A round wire room at the rear of a motor-driven feedthrough needs its lid, which also carries two cable sockets. Angles and radii are about the shaft's axis.

- Rear cover: 169 mm across, with a rim from 61 mm radius outward; six M4 threads on 76 mm radius, from 40° every 60°.
- Shaft collar: 65 mm, turns in the middle at 1,500 rpm. Just inside the lid it has a disc of 69.2 mm, 0.5 mm from the cover's rear face. Dust must not get past to the optical encoder.
- Sockets: at 52 mm radius, −50° and 130°, each on a separate pad with an 18 mm bore, through which wires and their plugs pass. Four M2.5 x 14 screws each, on a 20.6 mm square in line with the radius; socket and pad take up 9.6 mm.
- Water pipes: 10.2 mm thick, at 73 mm radius, 0° and 200°. Behind the lid each carries a fitting with a 16 mm hexagon, 18.48 mm over its corners.

The lid must come off with its sockets for service. 200 a year.

A flat ring 169 mm across closes the wire room. It starts as a ring laser-cut from 304 plate with stock on all faces, which saves boring out a solid disc. Then it is turned, milled and tapped.

The socket screws set the thickness. They reach 14 − 9.6 = 4.4 mm into the plate, and the outer ones lie above the cover's rim. At 5.5 mm the plate hides their ends with 1.1 mm to spare; at 4 mm they would stand on the rim and lift it.

The 65.8 mm bore leaves 0.4 mm round the collar. The collar's disc reaches 1.7 mm under the plate's edge, so dust has to turn two corners to get in, and nothing rubs.

The pipes pass through notches 18.5 mm wide, open to the rim. That width just lets the fittings' hexagons through when the lid comes off. As closed holes they would leave a strip of only 2.25 mm outside.

Six countersunk M4 screws hold the plate. Both sockets are fixed to it alone, so they come off with it.

The part in OpenSCAD (millimetres):

```openscad
// End plate.

$fn = 96;
eps = 0.01;

M2_5 = 2.5;
CLEAR_M4 = 4.5;  // clearance hole, ISO 273
WATER_ANGLES = [0, 200];  // supply, return
BOLT_ANGLES = [40:60:340];
PIPE_R = 73;
COVER_D = 169;
END_T = 5.5;
NOTCH_W = 18.5;
NOTCH_R = 1.5;
RIM_R = 76;
END_SINK_D = 9.2;
SOCKET_R = 52;
SOCKET_ANGLES = [-50, 130];  // power, signal
PAD_BORE = 18;
SOCKET_PITCH = 20.6;
COLLAR_D = 65;
RADIAL_GAP = 0.4;
END_BORE = COLLAR_D + 2 * RADIAL_GAP;

NOTCH_MOUTH = sqrt(pow(COVER_D / 2, 2) - pow(NOTCH_W / 2 + NOTCH_R, 2)) + 0.05;  // just outside the rim

// A ring with all four edges chamfered.
module band(outside, bore, start, end, cut) {
    ro = outside / 2;
    ri = bore / 2;
    rotate_extrude($fn = 360)
        polygon([
            [ri + cut, start], [ro - cut, start],
            [ro, start + cut], [ro, end - cut],
            [ro - cut, end], [ri + cut, end],
            [ri, end - cut], [ri, start + cut]
        ]);
}

// Room for the two water pipes, with rounded lips.
module notches() {
    for (angle = WATER_ANGLES)
        rotate(angle)
            translate([0, 0, -eps])
                linear_extrude(END_T + 2 * eps)
                    offset(r = -NOTCH_R) offset(delta = NOTCH_R) {
                        translate([PIPE_R, 0])
                            circle(d = NOTCH_W);
                        translate([PIPE_R, -NOTCH_W / 2])
                            square([2 * NOTCH_W, NOTCH_W]);
                        translate([NOTCH_MOUTH, -NOTCH_W])
                            square(2 * NOTCH_W);
                    }
}

module hole(d) {
    translate([0, 0, -eps])
        cylinder(d = d, h = END_T + 2 * eps);
}

// A through hole with a 90 degree countersink in the top face.
module countersunk_hole(d, sink_d) {
    hole(d);
    translate([0, 0, END_T - sink_d / 2])
        cylinder(r1 = 0, r2 = sink_d / 2 + eps, h = sink_d / 2 + eps);
}

difference() {
    band(COVER_D, END_BORE, 0, END_T, 0.3);
    notches();
    for (a = BOLT_ANGLES)
        rotate(a)
            translate([RIM_R, 0, 0])
                countersunk_hole(CLEAR_M4, END_SINK_D);
    for (a = SOCKET_ANGLES)
        rotate(a)
            translate([SOCKET_R, 0, 0]) {
                hole(PAD_BORE);
                for (x = [-1, 1], y = [-1, 1])
                    translate([x * SOCKET_PITCH / 2, y * SOCKET_PITCH / 2, 0])
                        hole(M2_5);
            }
}
```
